The side tables of a punch press stand on their own feet, and each must be tied to the machine's frame at two of its legs so that heavy sheets don't shift it. The frame offers a vertical steel edge, 35 mm high; the leg is an 80 mm square tube whose near face stands 160 mm out from that edge, and whose side face is square to it. A 100 kg sheet dragged toward or away from the frame pulls or pushes the table with up to 0.5 x 981 = 490 N, which one tie should bear alone, while lengthwise the table's own feet hold it; the table has to come off for transport, the hall is full of oil mist and metal dust, and we need 160 ties a year.

The tie has to bridge 160 mm and join two faces at right angles, so it is an angle, laser-cut from 8 mm S235 and bent once. That needs no tooling of its own.

The long arm measures 220 mm. It overlaps the leg's side by 60 mm, where it is welded and then painted with the table. The short arm, 68 mm long, lies on the frame's edge with two M8 screws, so the table can be taken off.

The strip is 24 mm wide, which suits the 35 mm edge. The first screw is 28 mm from the corner, so that its head clears the bend by 1.5 mm. Its hole starts only 3.5 mm from the bend, which would pull it oval, so this one is not laser-cut but drilled after bending. A pull of 490 N bends the short arm most at that screw's 9 mm hole: 490 x 24 / (15 x 8² / 6) = 74 MPa, about a third of the steel's yield strength.

The part in CadQuery (millimetres):

```python
"""Table tie."""

import cadquery as cq

SHELF_Y = 1210
LEG_Y = (1410, 2190)
CLEARANCE = {4: 4.5, 5: 5.5, 6: 6.6, 8: 9, 10: 11, 12: 13.5, 16: 17.5, 20: 22}

TIE_BOLTS = [(u, 0) for u in (28, 54)]

t = 8
r = 1.5 * t  # inside bend radius
end = SHELF_Y - LEG_Y[0] - 20

result = (
    cq.Workplane("XY")
    .polyline([(0, end), (0, 0), (68, 0), (68, -t), (t, -t), (t, end)])
    .close()
    .extrude(24 / 2, both=True)
    .edges(cq.selectors.NearestToPointSelector((0, 0, 0)))
    .fillet(r + t)
    .edges(cq.selectors.NearestToPointSelector((t, -t, 0)))
    .fillet(r)
    .copyWorkplane(cq.Workplane("XZ", origin=(0, -t, 0)))
    .pushPoints(TIE_BOLTS)
    .hole(CLEARANCE[8])
)
```
